Two openings of a drone's spray tank need a threaded neck: one for filling, one for rinsing. Use one design for both; 200 a year.

The tank is HDPE with a 3 mm wall and a flat seat round a 50 mm hole; its outer face is z = 0 and a 70 mm circle is flat. The screw cap has an M60 × 3 thread and is 70 mm outside. It is 14 mm deep from its mouth to the gasket, which is 60 × 44 × 2 mm and squeezes to 1.6 mm against the neck's end. At the filling point a basket sieve drops in from above: 42 mm body, 45 mm long, with a rim 47.6 mm across and 1.2 mm thick. It must not hold the gasket off.

Users knock it with cans and tighten the cap by hand. It sees pesticide and liquid feed, and must not leak when the drone tilts.

Welding to an HDPE tank means HDPE here too, and at 200 a year turning from bar beats an injection mould with a threaded core.

- **Weld end:** a 68 mm flange, 3 mm thick, with a 49.8 mm spigot that centres in the tank's hole while the neck is spun on.
- **Height:** 19 mm. With the gasket squeezed, the cap's mouth is at 19 + 1.6 - 14 = 6.6 mm, so it stops 3.6 mm above the flange and the gasket always closes first.
- **Thread:** M60 × 3 down to 7.5 mm, with a run-out groove of 55.8 mm below it. The wall there is still 5.9 mm, enough for knocks.
- **Bore:** 44 mm, which passes the 42 mm basket.
- **Sieve seat:** 48 mm across and 1.5 mm deep in the end. The 1.2 mm rim lies 0.3 mm below the lip, so the gasket seals on the 5 mm wide land outside it.

The model, in FreeCAD:

```python
"""Filler neck."""

import FreeCAD as App
import Part
from FreeCAD import Vector

TANK_WALL = 3
SIEVE_RIM = 48
SIEVE_SEAT = 1.5
FILLER = (60, 3, 44, 50, 68)
NECK_H, NECK_FLANGE_T, NECK_PLAY = 19, 3, 0.2


def half_section(points):
    """The sketch that a turned piece is revolved from: (radius, height) round its outline."""
    outline = [Vector(r, 0, z) for r, z in points]
    return Part.Face(Part.makePolygon(outline + outline[:1]))


def weld_end(hole, flange):
    """Spigot and flange of a spin-welded fitting; the flange lies on z = 0."""
    spigot = (hole - NECK_PLAY) / 2
    return [(spigot - 0.5, -TANK_WALL), (spigot, 0.5 - TANK_WALL), (spigot, 0), (flange / 2, 0), (flange / 2, NECK_FLANGE_T)]


def neck_relief(size):
    """The thread's run-out: radius, and height of its upper edge."""
    thread, pitch = size[:2]
    return thread / 2 - 0.7 * pitch, NECK_FLANGE_T + 1.5 * pitch


size = FILLER
seat = SIEVE_RIM

thread, _, bore, hole, flange = size
core, relief = neck_relief(size)
profile = half_section([*weld_end(hole, flange), (core, NECK_FLANGE_T), (core, relief), (thread / 2, relief), (thread / 2, NECK_H - 1), (thread / 2 - 1, NECK_H),
                        (seat / 2, NECK_H), (seat / 2, NECK_H - SIEVE_SEAT), (bore / 2, NECK_H - SIEVE_SEAT), (bore / 2, -TANK_WALL)])

result = profile.revolve(Vector(0, 0, 0), Vector(0, 0, 1), 360)
Part.show(result)
```
